The far end of a ball screw needs holding sideways while it stays free to grow by some 0.2 mm as it warms. This part does that, and also carries the slide's end stops.

Datum: seats z = 0, screw axis y = 0 and z = 29, inner face of the end plate x = 0, counted toward the carriage. Sizes in mm.

- One sealed ball bearing, 32 outside and 9 wide, fixed on the screw from x = 5 to 14.
- Seats from y = 29.5 to 51.5 each side, then kerbs 3.5 high; M6 threads at y = ±41, x = 8.
- Its sideways position is set at assembly, from the screw.
- Two rubber stops, 17 across, with stems 9.8 x 4 and M3 screws. They meet a flat carriage face that ends 26 above the axis and has a central opening, 24 wide, up to 12 above it.
- Stop load: 2,400 N in all.
- Room: 18 along x, 138 wide up to z = 35.
- Yearly need: 1,000.

The bearing must slide, so the bore is plain, 32 mm H7, and runs right through the block with no shoulder. I mill it from 6061-T6 plate and anodise it.

The foot leaves 0.3 mm to each kerb. With the 6.6 mm screw holes, that lets the screw set the block sideways before it is tightened.

The stops sit 18 mm above the axis and 18 mm to each side. There, a 17 mm stop comes just up to the corner of the carriage's opening, and almost its whole face is struck.

Stop load acts 47 mm above the seats: 2,400 N × 47 mm = 113 N m. Two M6 screws at 5 kN, 8 mm from the edge, resist only 80 N m. So I make the block 16 mm long and stand it against the end plate, which backs it up. The stops overhang the tower by 2 mm at its top and sides, and the walls outside their pockets are only 1.5 mm thick, so this edge needs a load test.

CAD program (FreeCAD, mm):

```python
"""Floating support. Here x = 0 is the face toward the carriage, and x runs to the end plate at x = 16; the seats are at z = 21, the screw's axis at z = 50."""

import FreeCAD as App
import Part
from FreeCAD import Vector

AXIS_Z = 50
EDGE = 0.7  # lead-in of the bore
PITCH = {3: 0.5, 4: 0.7, 5: 0.8, 6: 1, 8: 1.25}  # ISO metric coarse
CLEAR = {4: 4.5, 5: 5.5, 6: 6.6, 8: 9}
SEAT_Z = 21
KERB_H = 3.5
INSIDE_R = 6  # hollow corners of milled outlines
RAIL_Y = 41.5
RAIL_W = 20
KERB_Y = RAIL_Y + RAIL_W / 2
FLOAT_L = 16
TOWER_W, EAR_W, EAR_Z = 49, 118, 36.5
SUPPORT_PLAY = 0.6  # between the kerbs: the floating support is set by running the carriage up to it
EAR_SCREW_Y = 41
FLOAT_SCREW_XS = (FLOAT_L / 2,)
SUPPORT_OUTLINE = [(EAR_W / 2, SEAT_Z), (EAR_W / 2, EAR_Z, 1.5), (TOWER_W / 2, EAR_Z, INSIDE_R), (TOWER_W / 2, AXIS_Z + TOWER_W / 2, 3)]
REBATE_H = KERB_H + 0.5  # under the ears, over the kerbs
FLOAT_BEARING = (15, 32, 9)
STEM_L = 4
STEM_SEAT = 10
BUMPER_TAP = 7.5
FAR_BUMPER_SQUARE = 36
SIDES = (-1, 1)
INWARD = Vector(1, 0, 0)  # from the face at x = 0
DOWN = Vector(0, 0, -1)


def pair(y, z):
    return [(side * y, z) for side in SIDES]


def square(width, z=AXIS_Z):
    return [spot for rise in SIDES for spot in pair(width / 2, z + rise * width / 2)]


FAR_BUMPER_HOLES = square(FAR_BUMPER_SQUARE)[2:]


def drilled(part, point, way, d, depth):
    return part.cut(Part.makeCylinder(d / 2, depth, point, way))


def tapped(part, point, way, d, depth):
    """A blind thread, drilled three pitches deeper."""
    part = drilled(part, point, way, d, depth)
    return drilled(part, point, way, d - PITCH[d], depth + 3 * PITCH[d])


def bored(part, point, way, d, depth):
    """A seat with its lead-in."""
    part = drilled(part, point, way, d, depth)
    return part.cut(Part.makeCone(d / 2 + EDGE, d / 2 - EDGE, 2 * EDGE, point, way))


def mirrored(half):
    return [*half, *((-y, *rest) for y, *rest in reversed(half))]


def symmetric(half, length):
    """A bar from the right half of its section, listed from the bottom up; a third number rounds that corner."""
    corners = mirrored(half)
    points = [Vector(0, y, z) for y, z, *_ in corners]
    bar = Part.Face(Part.makePolygon(points + points[:1])).extrude(Vector(length, 0, 0))
    for y, z, *radius in corners:
        if radius:
            middle = Vector(length / 2, y, z)
            edges = [e for e in bar.Edges if e.CenterOfMass.distanceToPoint(middle) < 1e-3]
            bar = bar.makeFillet(radius[0], edges)
    return bar


def support_blank(length, screw_xs):
    """A tower on two ears, whose foot fits between the kerbs of the base."""
    blank = symmetric(SUPPORT_OUTLINE, length)
    width = EAR_W / 2 - KERB_Y + SUPPORT_PLAY
    for y, z in pair((EAR_W / 2 + KERB_Y) / 2, SEAT_Z):
        corner = Vector(0, y - width / 2, z - REBATE_H)
        blank = blank.cut(Part.makeBox(length, width, 2 * REBATE_H, corner))
    for x in screw_xs:
        for side in SIDES:
            blank = drilled(blank, Vector(x, side * EAR_SCREW_Y, EAR_Z), DOWN, CLEAR[6], EAR_Z)
    return blank


def bumper_seat(part, point, way):
    part = drilled(part, point, way, STEM_SEAT, STEM_L)
    return tapped(part, point, way, 3, STEM_L + BUMPER_TAP)


support = support_blank(FLOAT_L, FLOAT_SCREW_XS)
support = bored(support, Vector(0, 0, AXIS_Z), INWARD, FLOAT_BEARING[1], FLOAT_L)  # H7 and plain, so that the bearing slides as the screw warms
for y, z in FAR_BUMPER_HOLES:
    support = bumper_seat(support, Vector(0, y, z), INWARD)

result = support
Part.show(result)
```
